A nutcracker with a turned wooden frame needs its pressing screw, 3,000 a year. Take the tip as datum, with the screw at its lowest point.

The tip then sits in a round hollow of 10 mm radius, 13.2 mm wide. The crossbar that guides the screw lies from 52.4 to 72.4 mm above the tip. It will be threaded to suit, but is only 20 mm wide and needs at least 7 mm of that left beside the hole's 1 mm wider mouth. The handle's underside is at 87 mm; its socket is 12 mm across and 13 mm deep, with a 1.9 mm hole in its wall for a cross pin, 5 mm below the socket's floor.

The tip must draw up level with the bar's underside. Thrust is up to 800 N, with up to 2.4 N m of torque at a friction of 0.25. The screw must not run back when released. The shop has no thread-cutting dies.

The bar's width allows 12 mm outside diameter, and torque decides the rest. With a 10 mm core, 2.4 N m gives 16 × 2,400 / (π × 10³) = 12 MPa of shear. Straight-grained hard maple bears about 16 MPa, so this is the screw's weak place.

It is turned and threaded from dowel on the lathe, then waxed. The 3.5 mm pitch gives a lead angle of 5.8°, below the waxed thread's friction angle of about 10° or more, so the screw holds its place. Flat crests, about 0.8 mm wide, chip less than sharp ones.

The length is 100 mm: 87 mm of thread, cut right down to the tip so that it can draw up to the bar's underside, and a plain end 11.9 mm across and 13 mm long to glue into the socket. A 1.9 mm cross hole, 5 mm below the top, takes the pin. The tip is chamfered to 9 mm so that it seats inside the hollow.

The model, in CadQuery:

```python
"""Screw. Its tip is at z = 0."""

from math import radians, tan
import cadquery as cq

GLUE = 0.1
THREAD_D, ROOT_D, PITCH, FLANK, ROOT_FLAT = 12, 10, 3.5, 30, 1.5
THREAD_PLAY = 0.5  # on diameter
SCREW_L, TIP_D, TURNS = 100, 9, 25
SOCKET_D, SOCKET_DEPTH = 12, 13
SHANK_D, SHANK_L, SHANK_CHAMFER = SOCKET_D - GLUE, SOCKET_DEPTH, 0.5  # the screw's plain end, glued and pinned in the socket
PIN_HOLE = 1.9
PIN_DOWN = 5


def groove_turn(floor_r, mouth_r, flat):
    """One turn of a thread's groove, starting on +x at z = 0."""
    mouth = flat + 2 * abs(mouth_r - floor_r) * tan(radians(FLANK))
    return (
        cq.Workplane("XZ")
        .polyline([(floor_r, -flat / 2), (mouth_r, -mouth / 2), (mouth_r, mouth / 2), (floor_r, flat / 2)])
        .close()
        .sweep(cq.Wire.makeHelix(PITCH, PITCH, floor_r), isFrenet=True)
    )


groove = groove_turn(ROOT_D / 2, (THREAD_D + THREAD_PLAY) / 2, ROOT_FLAT)
screw = (
    cq.Workplane("XY")
    .circle(THREAD_D / 2)
    .extrude(SCREW_L - SHANK_L)
    .faces(">Z")
    .workplane()
    .circle(SHANK_D / 2)
    .extrude(SHANK_L)
)
screw = screw.faces("<Z").edges().chamfer((THREAD_D - TIP_D) / 2)
screw = screw.faces(">Z").edges().chamfer(SHANK_CHAMFER)
for turn in range(-1, TURNS):
    screw = screw.cut(groove.translate((0, 0, turn * PITCH)))

pin_hole = (
    cq.Workplane("XZ", origin=(0, 0, SCREW_L - PIN_DOWN))
    .circle(PIN_HOLE / 2)
    .extrude(SHANK_D, both=True)
)
result = screw.cut(pin_hole)
```
